Carries the gripper between two links that tilt it about a level axis.

- Datum: the tool face, z = 0, with z toward the tilt axis at z = 62; x runs along that axis.
- Tool face to ISO 9409-1-31.5-4-M5: a 40 mm boss, a 20 H7 centring bore, four M5 threads on a 31.5 mm circle and a 5 mm pin hole between two of them.
- Links: end faces at z = 25, from x = ±45 to ±55, 20 wide, with M4 threads 11 deep at x = ±50, y = ±5.
- Between the links stands a dome 78 across. As the bridge swings, the dome reaches up to 46 mm from the tilt axis.
- The screws must be reachable from the tool's side, and no head may stand proud of the tool face.
- Load: 12.5 Nm about the tilt axis, with a payload of 1.5 kg.
- Moving mass: keep it low. One per robot, 300 a year.

The bridge is a shallow U, milled from 6061 and anodised black. Its web is 10 mm thick, so its inner face lies 52 mm from the tilt axis and clears the dome by 6 mm. Two legs, 10 mm thick, reach up to the links at z = 25.

Half the torque goes to each side. 6.25 Nm twist the 20 x 10 mm web to about 13 MPa, so mass can come off elsewhere: the outer corners are rounded to 18 mm, and the web widens to the 40 mm boss only in the middle, through 25 mm radii.

The M4 screws sit in pockets that are open toward the tool and the ends. Their heads lie at z = 18 with 7 mm of metal below, so M4 x 16 screws reach 9 mm into the links. At 10 mm apart, a pair takes 6.25 Nm with 625 N per screw.

The centring bore is 3 mm deep, with a 17 mm hole behind it.

CAD program (build123d, mm):

```python
"""Tool bridge. z = 0 is the tool face."""

import math
from build123d import *

LINK_Y = 45
LINK_T = 10
LINK_W = 20
LINK_END = 37
TOOL_R, BRIDGE_T, BRIDGE_BOSS = 62, 10, 40
TOOL_CIRCLE, TOOL_PILOT, TOOL_PIN = 31.5, 20, 5  # ISO 9409-1-31.5-4-M5
BRIDGE_SCREWS = [(x, y) for x in (-LINK_Y - LINK_T / 2, LINK_Y + LINK_T / 2) for y in (-5, 5)]
CLEARANCE = {2.5: 2.9, 3: 3.4, 4: 4.5, 5: 5.5, 6: 6.6, 8: 9, 10: 11}
LEAD = 0.5  # lead-in chamfer
CUT = Mode.SUBTRACT


def polar(r, angle):
    return r * math.cos(math.radians(angle)), r * math.sin(math.radians(angle))


def ring_of(r, count, start=0):
    return [polar(r, start + 360 * i / count) for i in range(count)]


def outline(corners):
    """A face through (x, y) corners; a third number rounds the corner, or chamfers it if negative."""
    points, runs = [Vector(*c[:2]) for c in corners], []
    for i, corner in enumerate(corners):
        p, size = points[i], corner[2] if len(corner) > 2 else 0
        a, b = (points[i - 1] - p).normalized(), (points[(i + 1) % len(points)] - p).normalized()
        half = math.radians(a.get_angle(b)) / 2
        back = size / math.tan(half) if size > 0 else -size
        runs.append((p + a * back, p + (a + b).normalized() * (size / math.sin(half) - size) if size > 0 else None, p + b * back))
    edges = []
    for i, (start, middle, end) in enumerate(runs):
        if (end - start).length > 1e-6:
            edges.append(Edge.make_line(start, end) if middle is None else Edge.make_three_point_arc(start, middle, end))
        if (runs[(i + 1) % len(runs)][0] - end).length > 1e-6:
            edges.append(Edge.make_line(end, runs[(i + 1) % len(runs)][0]))
    face = Face(Wire(edges))
    return face if face.normal_at().Z > 0 else -face


def slab(face, start, end, mode=Mode.ADD, plane=Plane.XY):
    extrude(plane.offset(start) * face, amount=end - start, dir=plane.z_dir, mode=mode)


def sink(plane, spots, profile, under=False):
    """Cuts a hole of (radius, depth) steps at each spot of the plane, from above it or from under it."""
    way = 1 if under else -1
    tool = Solid.revolve(Plane.XZ * outline([(0, way * profile[0][1]), *((r, way * d, *corner) for r, d, *corner in profile), *([(0, way * profile[-1][1])] if profile[-1][0] else [])]), 360, Axis.Z)
    add([tool.moved(Location(plane) * Pos(*spot)) for spot in spots], mode=CUT)


def plain(d, depth):
    return [(d / 2, 0), (d / 2, depth)]


def seat(d, depth, start=0, lead=LEAD):
    return [(d / 2 + lead, start), (d / 2, start + lead), (d / 2, depth)]


def box_outline(length, width, corner=0, x=0, y=0):
    return outline([(x + i * length / 2, y + j * width / 2, corner) for i, j in ((-1, -1), (1, -1), (1, 1), (-1, 1))])


AXIS = [(0, 0)]

end, height = LINK_Y + LINK_T, TOOL_R - LINK_END
with BuildPart() as bridge:
    with BuildSketch() as plan:
        Rectangle(2 * end, LINK_W)
        Circle(BRIDGE_BOSS / 2)
        fillet([v for v in plan.vertices() if abs(abs(v.Y) - LINK_W / 2) < 0.01 and abs(v.X) < end - 1], 25)
    extrude(amount=height)
    slab(outline([(-end, height), (-end, 0, 18), (end, 0, 18), (end, height), (LINK_Y, height), (LINK_Y, BRIDGE_T, 10), (-LINK_Y, BRIDGE_T, 10), (-LINK_Y, height)]), -BRIDGE_BOSS, BRIDGE_BOSS, Mode.INTERSECT, Plane.XZ)
    sink(Plane.XY, AXIS, [*seat(TOOL_PILOT, 3), (8.5, 3), (8.5, 5), (11.5, 5), (11.5, BRIDGE_T)], under=True)
    sink(Plane.XY, ring_of(TOOL_CIRCLE / 2, 4), plain(5, BRIDGE_T), under=True)
    sink(Plane.XY, [polar(TOOL_CIRCLE / 2, 225)], plain(TOOL_PIN, BRIDGE_T), under=True)
    sink(Plane.XY, BRIDGE_SCREWS, plain(CLEARANCE[4], height), under=True)
    for x, y in BRIDGE_SCREWS:
        slab(box_outline(17.4, 7.4, 3.7, x + math.copysign(5, x), y), 0, height - 7, CUT)

result = bridge.part
```
